Two slot sensors watch a flag on the swing spindle of a wafer robot. This part carries them on the spindle housing. Heights count from the housing's top face, sideways places from the swing axis.

- Housing: a flat side face 30 mm from the axis, with two M3 threads 14 mm apart at -8 mm.
- Sensors: 7 mm wide, centred at ±5 mm sideways and 30 mm high, each held by two M3 screws 19 mm apart vertically. Beams lie 10 mm from the mounting face and must stand 20 mm out from the axis. Leads leave through the middle of that face, with plugs already fitted.
- Home must be adjustable by ±4°.
- Room: a fan plate ends at -15 mm; a cover stands 13.5 mm outside the housing's face.
- Load: two 4 g sensors and their leads.
- Clean room, 15 to 35 °C.
- 60 a year.

The beams must stand 20 mm out from the axis and lie 10 mm off the sensors' mounting face. That face therefore stands 30 mm out, in line with the housing's side, and a flat plate without a bend will do.

It is laser cut from 4 mm aluminium 5052-H32. The thickness gives the sensors' M3 threads eight turns, so no nuts are needed behind.

The plate measures 28 × 60 mm. Its lower 14 mm bears on the housing and ends 1 mm above the fan plate.

The two fixing slots allow 1.5 mm each way. With home 20 mm out and 5 mm to the side, that shifts it by 1.5 × 20 / (20² + 5²) = 0.071 rad, or about ±4°.

The leads leave through the mounting face, so there is an 18 × 12 mm window behind the sensors, between their screw threads. A 3 mm slit runs from it to the top edge. Leads slip in from the top with their plugs on.

The part in CadQuery (millimetres):

```python
"""Swing sensor plate. The sensors' leads slip into its window through a slit from the top.

The origin is the middle of the plate's lower edge, 14 mm below the housing's top face; z = 0 is the face toward the housing and sensors.
Heights in the constants count from the deck under the robot, which puts the housing's top face at 234.
"""

import cadquery as cq

CLEAR = {2: 2.4, 3: 3.4, 4: 4.5, 5: 5.5}
PLATE_R = 3
SHOULDER_Z = 210
LEAD_HOLE, LEAD_SLIT = 12, 3
CAP_GAP = 0.5  # the spindle's upper bearing stands this far out of the housing's top
HOUSING_H = 24
HOUSING_TOP = SHOULDER_Z + HOUSING_H
SPACER_L = 8
PULLEY_Z = HOUSING_TOP + CAP_GAP + SPACER_L
PULLEY_H = 21
SWING_FLAG_Z = PULLEY_Z + PULLEY_H
FLAG_T = 1
SENSOR_HOLES = 19
SENSOR_PLATE_T, SENSOR_TRAVEL = 4, 3
SWING_SENSOR_X = (-5, 5)
SWING_PLATE_Z, SWING_PLATE_SCREW_Z, SWING_PLATE_SCREW_X = (220, 280), 226, (-7, 7)
SWING_PLATE_W, LEAD_WINDOW_W = 28, 18


def extent(span):
    return span[1] - span[0]


def sensor_holes(places):
    """Two M3 threads for each slot sensor, one above the other."""
    return [(x, y + side * SENSOR_HOLES / 2) for x, y in places for side in (-1, 1)]


foot = SWING_PLATE_Z[0]
level = SWING_FLAG_Z + FLAG_T / 2 - foot

window = (
    cq.Workplane("XY", origin=(0, level, 0))
    .box(LEAD_WINDOW_W, LEAD_HOLE, SENSOR_PLATE_T, centered=(True, True, False))
    .edges("|Z")
    .fillet(PLATE_R)
)
slit = cq.Workplane("XY", origin=(0, level, 0)).box(
    LEAD_SLIT, extent(SWING_PLATE_Z) - level, SENSOR_PLATE_T, centered=(True, False, False)
)

plate = (
    cq.Workplane("XY")
    .box(SWING_PLATE_W, extent(SWING_PLATE_Z), SENSOR_PLATE_T, centered=(True, False, False))
    .edges("|Z")
    .fillet(PLATE_R)
    .faces(">Z")
    .workplane(origin=(0, 0, SENSOR_PLATE_T))
    .pushPoints(sensor_holes([(x, level) for x in SWING_SENSOR_X]))
    .hole(3)
    .pushPoints([(x, SWING_PLATE_SCREW_Z - foot) for x in SWING_PLATE_SCREW_X])
    .slot2D(SENSOR_TRAVEL + CLEAR[3], CLEAR[3])
    .cutThruAll()
    .cut(window)
    .cut(slit)
)

result = plate
```
